Background: the head of a toy robot is made of a front and a rear shell that close on each other. Each side of the head carries a large round black ear.

Requirements:
- The ear covers a round hole, 24.2 mm across, in the flat end of the head. The shells' seam runs through the middle of the hole, and the wall there is 1.6 mm thick.
- The flat end is about 40 x 40 mm.
- An arm that the child turns upward comes to rest against the ear.
- A child's pull of 90 N must not bring it off.
- The same piece serves left and right: 200,000 a year.

Since the head closes in the plane through the hole, the two shells can hold the ear themselves, with no glue or screw. Behind the cap I put a 24 mm neck and a flange 26.8 mm across and 1.2 thick. The groove between them is 1.9 mm wide for the 1.6 mm wall, so it closes without force. A 90 N pull shears the flange over π x 24 x 1.2 = 90 mm², only 1 MPa.

The cap is 34 mm across and 8.3 high, with a raised 16.5 mm button. It is a body of revolution, so it may turn without anyone seeing it and needs no key. The neck and the middle of the button are hollowed from behind to about 1.6 mm, which limits sink marks there. It is injection moulded in black ABS; two slides form the groove.

CAD program (FreeCAD, mm):

```python
"""Ear cap."""

import math

import FreeCAD as App
import Part
from FreeCAD import Vector

WALL = 1.6
SPOOL_GROOVE = WALL + 0.3
EAR_D = 34
EAR_H = 8.3
EAR_BUTTON_D = 16.5
EAR_NECK_D = 24


def polyline(*points):
    """An open or closed wire in the XZ plane, through (radius, height) corners."""
    return Part.makePolygon([Vector(r, 0, h) for r, h in points])


def revolved(wire):
    """A solid of revolution about z, from a closed wire."""
    return Part.Face(wire).revolve(Vector(0, 0, 0), Vector(0, 0, 1), 360)


def turned(*points):
    """A solid of revolution about z, from (radius, height) corners."""
    return revolved(polyline(*points, points[0]))


def spool(neck_d):
    """Under a cap that is trapped in a seam: the neck through the wall and the flange behind it."""
    neck, flange = neck_d / 2, neck_d / 2 + 1.4
    return turned((0, 0.5), (neck, 0.5), (neck, 0.05 - SPOOL_GROOVE), (flange, -SPOOL_GROOVE), (flange - 0.1, -SPOOL_GROOVE - 1.2), (0, -SPOOL_GROOVE - 1.2))


r, button = EAR_D / 2, EAR_BUTTON_D / 2

# The top of the button is a shallow dome, level at the axis
dome_r = ((button - 3) ** 2 + 0.3 ** 2) / (2 * 0.3)
half_angle = math.asin((button - 3) / dome_r) / 2
dome_mid = Vector(dome_r * math.sin(half_angle), 0, EAR_H - 0.5 - dome_r * (1 - math.cos(half_angle)))

base = polyline((0, EAR_H - 0.5), (0, 0.03), (EAR_NECK_D / 2 + 0.3, 0.03), (r, 0.15), (r - 0.1, 1))
shoulder = Part.Arc(Vector(r - 0.1, 0, 1), Vector(r - 3.6, 0, 3.7), Vector(button + 0.2, 0, EAR_H - 2.3)).toShape()
rim = polyline((button + 0.2, EAR_H - 2.3), (button, EAR_H - 0.9), (button - 1, EAR_H), (button - 2.4, EAR_H), (button - 3, EAR_H - 0.8))
dome = Part.Arc(Vector(button - 3, 0, EAR_H - 0.8), dome_mid, Vector(0, 0, EAR_H - 0.5)).toShape()

ear = revolved(Part.Wire(base.Edges + [shoulder] + rim.Edges + [dome]))
ear = ear.fuse(spool(EAR_NECK_D)).removeSplitter()
ear = ear.cut(turned((0, -4), (EAR_NECK_D / 2 - WALL + 0.1, -4), (EAR_NECK_D / 2 - WALL - 0.05, 3.3), (button - 1.4, EAR_H - 3.3), (button - 2.4, EAR_H - 2.3),
                     (0, EAR_H - 2.1)))

result = ear.removeSplitter()
Part.show(result)
```
